We need the tube between a robot arm's shoulder and elbow joints, 1000 a year. Both joints offer the same port, 117 mm across; the two faces are parallel, coaxial and 300.6 mm apart. Each has an 88 mm centring bore 3.5 mm deep and eight M5 threads 13.6 mm deep on a 100 mm circle, at 16 and 48° either side of 90° and 270°. At 0 and 180° lie half-round grooves for 2 mm keys.

The screws are M5 x 20 hexagon: heads 8 mm across flats and 3.5 high, captive washers 10 x 1. They can be started in the ports beforehand, but a spanner reaches them only from the side.

Worst bending is 360 Nm. A cable trunk runs through. Near each end a spring ring of 0.8 mm sheet holds it, 2 mm inside the face and 79.8 mm across when seated, with a 3.8 mm lug against twist. The joints need IP54.

With no access along the axis, each end gets an 8 mm ring with keyholes. The started heads pass 10.5 mm eyes, and a 12° turn shifts them 10.5 mm along the circle, where the washers just clear the eyes. That leaves 11 mm of each screw in its thread. Behind the ring a 5.2 mm groove takes the 4.5 mm of head and washer and lets in an open spanner. Ledges of 113.2 mm on both sides of the groove seat a rubber band that closes it. The band doesn't reach the seam between tube and port, so for IP54 the two faces get a film of flange sealant, and the keys go in with retaining compound.

The hollow is wider than its mouths, so the tube is sand cast in A356 on a core, heat treated and turned at the ends. It narrows to 94 mm with a 4 mm wall: 360 Nm / 24,400 mm³ = 15 MPa, low for this alloy.

Spigots of 87.9 mm, 3 mm long, centre the tube, and half-round grooves match the keys. Each 79 mm mouth has a 0.9 mm groove for the spring ring and a 4 mm notch for its lug.

The part in CadQuery (millimetres):

```python
"""Upper arm."""

import math
import cadquery as cq

UPPER_ARM = 429
CLEAR = {2: 2.4, 3: 3.4, 4: 4.5, 5: 5.5}
LEAD_IN = 0.5
PLAY = 0.02
PILOT_PLAY = 0.05
SPIGOT = 3  # how far a flange's pilot stands out
BOLT_ANGLES = [side + a for side in (90, 270) for a in (-48, -16, 16, 48)]  # link bolts
BAYONET = 12  # turn from a keyhole's eye to its seat
CAPTIVE_WASHER = {3: (7, 0.5), 5: (10, 1)}  # ISO 10673: across, thickness
KEY_D, KEY_SUNK = 2, 1.3  # round keys that lie half in each face of a link seam
RUNNING_GAP, BAND_SEAT, LEDGE, EDGE_BREAK = 0.3, 2, 1, 0.3


class Joint:
    """One size of joint. Z runs from the output face to the cap, and the side port faces +X."""

    def __init__(self, neck, port_x, ring, mouth, bolt, bolt_r, key, pilot, band_seat):
        self.neck = neck  # radius at the output ring and at the port
        self.port_x = port_x
        self.ring = ring  # thickness of the output ring
        self.mouth = mouth  # where the housing begins
        self.bolt = bolt  # link bolts
        self.bolt_r = bolt_r
        self.key = key  # length of the round keys
        self.pilot = pilot
        self.band_seat = band_seat  # radius under the bands

    eye = property(lambda s: CAPTIVE_WASHER[s.bolt][0] + 0.5)
    key_r = property(lambda s: s.neck - KEY_SUNK - s.key)
    band = property(lambda s: s.mouth + BAND_SEAT - s.ring - RUNNING_GAP)


LARGE = Joint(neck=58.5, port_x=64.2, ring=8, mouth=13.5, bolt=5, bolt_r=50, key=10, pilot=44, band_seat=56.6)
UPPER_LENGTH = UPPER_ARM - 2 * LARGE.port_x
UPPER_ROWS = ((50, 53.5), (100, 48.5), (150, 47), (200, 48.5), (250, 53.5))  # distance along, radius
ARM_WALL, ARM_NECK_WALL, ARM_CORE_STOCK = 4, 4.5, 2
BRACKET_Z = 2
BRACKET_GROOVE = (0.9, 0.4)
BRACKET_NOTCH = 4


def polar(r, angle):
    return r * math.cos(math.radians(angle)), r * math.sin(math.radians(angle))


def broken(points):
    """Outline through (r, z) corners; a third number chamfers that corner."""
    out = []
    for k, (r, z, *size) in enumerate(points):
        for other in (points[k - 1], points[(k + 1) % len(points)]) if size else ():
            share = size[0] / math.dist((r, z), other[:2])
            out.append((r + (other[0] - r) * share, z + (other[1] - z) * share))
        out += [] if size else [(r, z)]
    return out


def turned(points):
    """Solid of revolution about Z from its half section."""
    return cq.Workplane("XZ").polyline(broken(points)).close().revolve(360, (0, 0, 0), (0, 1, 0))


def disc(r, z0, z1):
    return cq.Workplane("XY", origin=(0, 0, z0)).circle(r).extrude(z1 - z0)


def key_grooves(s):
    """Cutter for the half-round grooves in a link face at z = 0."""
    r = KEY_D / 2 + PLAY
    tip = polar(r, 135)
    groove = (
        cq.Workplane("XY")
        .moveTo(s.key_r - r, 0)
        .threePointArc((s.key_r + tip[0], tip[1]), (s.key_r, r))
        .lineTo(s.neck + s.key, r)
        .lineTo(s.neck + s.key, 0)
        .close()
        .revolve(360, (0, 0, 0), (1, 0, 0))
    )
    return groove.union(groove.rotate((0, 0, 0), (0, 0, 1), 180))


def keyholes(s):
    """The link bolts' heads and washers pass the eyes, and a short turn seats them clear of the eyes."""
    half = CLEAR[s.bolt] / 2
    inner, outer = s.bolt_r - half, s.bolt_r + half
    holes = (
        cq.Workplane("XY")
        .pushPoints([polar(s.bolt_r, angle + BAYONET) for angle in BOLT_ANGLES])
        .circle(s.eye / 2)
        .extrude(s.ring)
    )
    for angle in BOLT_ANGLES:
        seat, back = polar(s.bolt_r, angle), polar(half, angle - 90)
        slot = (
            cq.Workplane("XY")
            .moveTo(*polar(inner, angle))
            .threePointArc((seat[0] + back[0], seat[1] + back[1]), polar(outer, angle))
            .threePointArc(polar(outer, angle + BAYONET / 2), polar(outer, angle + BAYONET))
            .lineTo(*polar(inner, angle + BAYONET))
            .threePointArc(polar(inner, angle + BAYONET / 2), polar(inner, angle))
            .close()
            .extrude(s.ring)
        )
        holes = holes.union(slot)
    return holes


def arm_shoulder(s):
    """Where a tube's cast skin begins, behind the band."""
    return s.ring - LEDGE + s.band


def arm_bore(s):
    return s.pilot - ARM_NECK_WALL


def arm_groove(s):
    """Root radius of the groove that takes the link bolts' heads."""
    return s.bolt_r - s.eye / 2 - 0.3


def arm_skin(s, length, rows):
    start = arm_shoulder(s)
    return (
        cq.Workplane("XZ")
        .spline([(s.neck, start), *[(r, z) for z, r in rows], (s.neck, length - start)])
        .lineTo(0, length - start)
        .lineTo(0, start)
        .close()
        .revolve(360, (0, 0, 0), (0, 1, 0))
    )


def arm_room(s, length, rows):
    """Cored hollow."""
    start, neck = arm_shoulder(s) + ARM_WALL, arm_bore(s) - ARM_CORE_STOCK
    wide, ramp = s.neck - ARM_WALL - 2, 10
    return (
        cq.Workplane("XZ")
        .spline([(wide, start + ramp), *[(r - ARM_WALL, z) for z, r in rows], (wide, length - start - ramp)])
        .lineTo(neck, length - start)
        .lineTo(0, length - start)
        .lineTo(0, start)
        .lineTo(neck, start)
        .close()
        .revolve(360, (0, 0, 0), (0, 1, 0))
    )


def arm_end(s):
    """Turned outside of a tube's end: spigot, flange, bolt groove and the band's ledges."""
    shoulder, ledge = arm_shoulder(s), s.band_seat
    return [(s.pilot - PILOT_PLAY, -SPIGOT, LEAD_IN), (s.pilot - PILOT_PLAY, 0), (s.neck, 0, EDGE_BREAK), (s.neck, s.ring - LEDGE, EDGE_BREAK), (ledge, s.ring - LEDGE), (ledge, s.ring),
            (arm_groove(s), s.ring), (arm_groove(s), shoulder - LEDGE), (ledge, shoulder - LEDGE), (ledge, shoulder)]


def bracket_seat(bore, depth):
    """Cutter for a cable bracket's groove, which stands on z = 0, and for the notch that leads its lug there from the mouth."""
    notch = (
        cq.Workplane("XY", origin=(0, 0, -depth))
        .center(0, bore)
        .circle(BRACKET_NOTCH / 2)
        .extrude(depth + BRACKET_GROOVE[0])
    )
    return disc(bore + BRACKET_GROOVE[1], 0, BRACKET_GROOVE[0]).union(notch)


s = LARGE
length = UPPER_LENGTH
rows = UPPER_ROWS

ends = (cq.Location(), cq.Location((0, 0, length), (1, 0, 0), 180))
flange = turned([(0, -SPIGOT), *arm_end(s), (0, arm_shoulder(s))])
cutters = (
    disc(arm_bore(s), -SPIGOT, arm_shoulder(s) + 10),
    bracket_seat(arm_bore(s), BRACKET_Z + SPIGOT).translate((0, 0, BRACKET_Z)),
    keyholes(s),
    key_grooves(s),
)

tube = arm_skin(s, length, rows)
for end in ends:
    tube = tube.union(cq.Workplane(obj=flange.val().moved(end)))
tube = tube.cut(arm_room(s, length, rows))
for end in ends:
    for cutter in cutters:
        tube = tube.cut(cq.Workplane(obj=cutter.val().moved(end)))

result = tube
```
